- Frames a narrow window in a lift tower's front wall, through which a fitter can watch the lift move.
- Datum: the centre of the wall's slot, which is upright, 20 mm wide and 464 mm long.
- A pane of 34 × 486 × 3 mm is bonded to this part's front.
- Screw heads on the wall limit the room to 36 mm on one side of the centre; on the other the wall ends at 70 mm.
- On the screw heads' side the wall is cut away at the foot: from 225 mm below the centre downward it ends at 28 mm.
- The part should come off with its pane in place.
- No load but its own weight and a hand leaning on it.
- 120 a year.

The frame repeats the wall's slot, 20 × 464 mm, so it hides nothing from straight ahead. From the side it does: with the wall's 8 mm the slot is 28 mm deep, and one sees through it up to 36° to either side, against 68° through the bare wall. Around it the outline is 54 × 520 mm. That gives the pane a bonding land of 7 mm along each side and stays 9 mm clear of the screw heads on the wall. At the lower end it lies only 1 mm inside the wall's edge, so it can't be made wider there.

One M5 screw at each end holds it, 9 mm from the edge. The heads sink 6 mm into counterbores. These end 3 mm short of the pane, so a key reaches both screws and the frame comes off with the pane still bonded.

It is cut from 20 mm aluminium plate. The laser makes outline and slot in one go, and only the two stepped holes need the mill. Anodising is finish enough indoors.

CAD program (CadQuery, mm):

```python
"""Sight frame. z is up. The centre of the slot, the datum, lies at x = 0, z = 645; the wall's face is y = -30, and the pane's is y = -50."""

import cadquery as cq

COLUMN_Y = (-22, 150)
FRONT_T = 8
FRONT_Y = COLUMN_Y[0] - FRONT_T
SIGHT_Z = (385, 905)
SIGHT_W = 54
SIGHT_T = 20
CLEARANCE = {3: 3.4, 4: 4.5, 5: 5.5, 6: 6.6, 8: 9, 10: 11, 12: 13.5, 16: 17.5}
COUNTERBORE = {4: 8, 5: 10, 6: 11, 8: 15, 10: 18, 12: 20, 16: 26}

SCREW_D = 5
SCREW_GRIP = 14

height = SIGHT_Z[1] - SIGHT_Z[0]
screw_z = height / 2 - 9

sight = (
    cq.Workplane("XZ", origin=(0, FRONT_Y, sum(SIGHT_Z) / 2))
    .rect(SIGHT_W, height)
    .extrude(SIGHT_T)
    .edges("|Y")
    .fillet(4)
    .faces("<Y")
    .workplane()
    .slot2D(height - 56, 20, 90)
    .cutThruAll()
    .pushPoints([(0, -screw_z), (0, screw_z)])
    .cboreHole(CLEARANCE[SCREW_D], COUNTERBORE[SCREW_D], SIGHT_T - SCREW_GRIP)
)

result = sight
```
